Fibre adapters are pushed into a plate from the front, and this part keeps each one there against a 40 N cord pull, yet lets it go when pinched from behind with tweezers. The plate is 1.16 mm thick with an opening of 26.04 x 9.69 mm; the adapter's body is 25.8 x 9.3 mm, and its flange rests on the plate's front. Measured from that flange face, the body has a recess at each end from 1.0 to 11.08 mm, with floors 25.2 mm apart, and each floor turns inward by 70 degrees, 4.1 mm off the centre plane, to form a pocket inside the body's width. The part goes on from the opposite long side, and 48,000 are needed a year.

Only 0.39 mm is free across the opening, so the clip's back must be thin. I use stainless spring strip 301, 0.2 mm thick, stamped in a progressive die. The band is 10 mm wide and wraps one side and both ends of the body. Hooks 1 mm long hold it in the slanted pockets. Bends have an inside radius of 0.8 mm, four times the thickness.

A tongue in each leg, 5 mm wide and 7.5 mm long, leans out at 5.5 degrees and catches 0.5 mm behind the plate. Pressing it in by that much takes 1.5 x 0.2 x 0.5 / 7.5² = 0.27% strain. At 4 mm long it would take 0.9% and stay bent.

The lean is below the 5.7 degrees that a friction coefficient of 0.1 can hold, so the tip should not skid under load. The tips stand about 1.5 mm from the flange face, which clears the plate with some end float.

The model, in FreeCAD:

```python
"""Panel clip. z = 0 is the band's edge next to the plate, 1.04 mm behind the adapter's flange face; z points away from the plate."""

import FreeCAD as App
import Part
from FreeCAD import Vector
from math import cos, radians, sin, tan

body_w = 9.3
clip_t = 0.2
clip_r = 0.8
clip_w = 10
clip_span = 25.2
clip_hook_x, clip_hook, clip_hook_angle = 4.1, 1, 70  # its hooks lie within the body's width
tongue_w, tongue_l, tongue_angle, tongue_slit = 5, 7.5, 5.5, 0.5  # under the friction angle, so that its tip doesn't skid on the plate
tongue_back = 0.45  # room for the thickest sheet and its two coats of powder

half_t = clip_t / 2
back, leg = -(body_w + clip_t) / 2, (clip_span + clip_t) / 2
hook_turn, tongue_turn = radians(clip_hook_angle), radians(tongue_angle)
hook_miter = half_t * tan(hook_turn / 2)
knee = clip_hook_x + hook_miter
hook_end = (knee + clip_hook * cos(hook_turn), leg - clip_hook * sin(hook_turn))
root = tongue_back + tongue_l
tip = (leg + tongue_l * sin(tongue_turn), root - tongue_l * cos(tongue_turn))


def upright_edges(shape, y):
    """The edges along z at the given y."""
    return [
        e for e in shape.Edges
        if all(abs(v.Y - y) < 1e-5 for v in e.Vertexes)
        and abs(e.Vertexes[0].X - e.Vertexes[-1].X) < 1e-5
    ]


# half of the band, its bends rounded inside and then outside
outline = Part.makePolygon([
    Vector(back - half_t, 0, 0),
    Vector(back - half_t, leg + half_t, 0),
    Vector(knee + hook_miter, leg + half_t, 0),
    Vector(hook_end[0] + half_t * sin(hook_turn), hook_end[1] + half_t * cos(hook_turn), 0),
    Vector(hook_end[0] - half_t * sin(hook_turn), hook_end[1] - half_t * cos(hook_turn), 0),
    Vector(knee - hook_miter, leg - half_t, 0),
    Vector(back + half_t, leg - half_t, 0),
    Vector(back + half_t, 0, 0),
    Vector(back - half_t, 0, 0),
])
band = Part.Face(outline).extrude(Vector(0, 0, clip_w))
band = band.makeFillet(clip_r, upright_edges(band, leg - half_t))
band = band.makeFillet(clip_r + clip_t, upright_edges(band, leg + half_t))

# a tongue in each leg springs out behind the front plate
slot_w = tongue_w + 2 * tongue_slit
slot = Part.makeBox(slot_w, clip_span, root + tongue_slit, Vector(-slot_w / 2, 0, 0))
across, up = cos(tongue_turn), sin(tongue_turn)  # square to the tongue
bend_y = leg + half_t + clip_r  # the centre of the tongue's bend
bend_z = root + (clip_r + half_t) * tan(tongue_turn / 2)
side = -tongue_w / 2


def bend_point(r, turn):
    """A point of the tongue's bend, at radius r and the given turn from the leg."""
    return Vector(side, bend_y - r * cos(turn), bend_z - r * sin(turn))


def bend_arc(r, start, end):
    """The tongue's bend at radius r, from one turn to another."""
    return Part.Arc(
        bend_point(r, start), bend_point(r, (start + end) / 2), bend_point(r, end)
    ).toShape()


blade = Part.makePolygon([
    bend_point(clip_r + clip_t, tongue_turn),
    Vector(side, tip[0] - half_t * across, tip[1] - half_t * up),
    Vector(side, tip[0] + half_t * across, tip[1] + half_t * up),
    bend_point(clip_r, tongue_turn),
])
stem = Part.makePolygon([
    bend_point(clip_r, 0),
    Vector(side, leg + half_t, clip_w),
    Vector(side, leg - half_t, clip_w),
    bend_point(clip_r + clip_t, 0),
])
profile = Part.Wire(
    [bend_arc(clip_r + clip_t, 0, tongue_turn)]
    + blade.Edges
    + [bend_arc(clip_r, tongue_turn, 0)]
    + stem.Edges
)
tongue = Part.Face(profile).extrude(Vector(tongue_w, 0, 0))

half = band.cut(slot).fuse(tongue)
result = half.fuse(half.mirror(Vector(0, 0, 0), Vector(0, 1, 0))).removeSplitter()
Part.show(result)
```
